- Piston of the cylinder that raises a crane's boom: 101.6 mm bore, 210 bar, 595 mm stroke.
- Datum: the shoulder of the piston rod, 47.8 mm in diameter. Below it a 24 mm spigot runs down 57 mm and ends in an M24 thread for a nut 21.5 mm high.
- At the start of the stroke, the cylinder's base lies 39 mm below the datum. It has a 46 mm wide well for the nut.
- At the end of the stroke, the piston's top stops against the gland. The rod's guide ring has its middle 55.6 mm above that face.
- Bought rings: seal 101.6 × 7 high and 5 deep; guide ring 2.5 × 15; O-ring 24 × 2.5 on the spigot.
- The rod must stay well guided when run right out.
- 20 a year.

Run right out, the rod is held only by the piston's guide ring and the gland's, so these should lie far apart. The piston therefore has a skirt that reaches down round its nut, and the guide ring sits 3 mm above the skirt's edge. The two rings are then 84 mm apart.

The piston is turned from S355 bar, 38.9 mm long, which lets the skirt's edge meet the base at the start of the stroke. A recess 52 mm wide and 6 mm deep takes the top of the nut.

The steel is 101.0 mm in diameter and stays 0.3 mm clear of the bore all round, so only the rings touch it. The seal has its groove above the guide ring, and the O-ring a groove in the 24.1 mm bore.

At 210 bar the piston presses on the rod's shoulder with 170,000 / 1,259 = 135 MPa.

The part in CadQuery (millimetres):

```python
"""Lift piston, with the rod right in; z runs up from the cylinder's lower pin, and the rod's shoulder, the brief's datum, lies at z = 91.0."""

import math
import cadquery as cq

LIFT_RAM = dict(bore=101.6, od=114.3, rod=50.8, pin=40, sleeve=48, eye=76.2, wide=89, long=128, mouth=734, nose=86, top=770, thread=105, grease=40)
BASE_FACE = 48
BASE_SPIGOT = 4
PISTON_Z = 58.1
GLAND_H = 48
SKIRT_Z, PISTON_PLAY = BASE_FACE + BASE_SPIGOT + 0.1, 0.3  # the piston's skirt reaches down round its nut; its steel clears the bore
RING_Z, SEAL_Z = SKIRT_Z + 3, SKIRT_Z + 24  # lower edges of the piston's grooves
PISTON_NUT, NUT_ROOM, PISTON_RING = 24, 46, (22, 3.4, 2)  # the O-ring in the piston's bore: its groove's place, width and depth
SEAL_W = 5
SEAL_GROOVE = 8
RING_W = 2.5
RING_H = 15
PIVOT_X, PIVOT_Z, LOWER_X, LOWER_Z = -70, 2330, 109, 1216  # boom pin and cylinder pin, from the slew axis
STOW, LUFF = 71, 141  # degrees below level, and travel
LUG_U = 316
LUG_V = 6


def polar(r, angle):
    return r * math.cos(math.radians(angle)), r * math.sin(math.radians(angle))


def boom_ear(luff):
    """Where the lift cylinder's upper pin lies from its lower one, outward and up."""
    c, s = polar(1, luff - STOW)
    return PIVOT_X + LUG_U * c - LUG_V * s - LOWER_X, PIVOT_Z + LUG_U * s + LUG_V * c - LOWER_Z


LIFT_RAM |= dict(closed=math.hypot(*boom_ear(0)), stroke=math.hypot(*boom_ear(LUFF)) - math.hypot(*boom_ear(0)))


def piston_top(ram):
    """The piston meets the gland at the end of the stroke, and the base at its start."""
    return round(ram["mouth"] - GLAND_H - ram["stroke"] - 0.1, 1)


ram = LIFT_RAM

b, z, skirt = ram["bore"] / 2, PISTON_Z, NUT_ROOM / 2 + 3
r, top, h = b - PISTON_PLAY, piston_top(ram), PISTON_NUT / 2 + 0.05
ring, wide, groove = z + PISTON_RING[0], PISTON_RING[1], PISTON_NUT / 2 + PISTON_RING[2]
piston = (
    cq.Workplane("XZ")
    .polyline([(h + 0.5, z), (skirt, z), (skirt, SKIRT_Z), (r - 1, SKIRT_Z), (r, SKIRT_Z + 1),
               (r, RING_Z), (b - RING_W, RING_Z), (b - RING_W, RING_Z + RING_H + 0.2), (r, RING_Z + RING_H + 0.2),
               (r, SEAL_Z), (b - SEAL_W, SEAL_Z), (b - SEAL_W, SEAL_Z + SEAL_GROOVE), (r, SEAL_Z + SEAL_GROOVE),
               (r, top - 1), (r - 1, top), (h + 1, top), (h, top - 1),
               (h, ring + wide), (groove, ring + wide), (groove, ring), (h, ring), (h, z + 0.5)])
    .close()
    .revolve(360, (0, 0, 0), (0, 1, 0))
)

result = piston
```
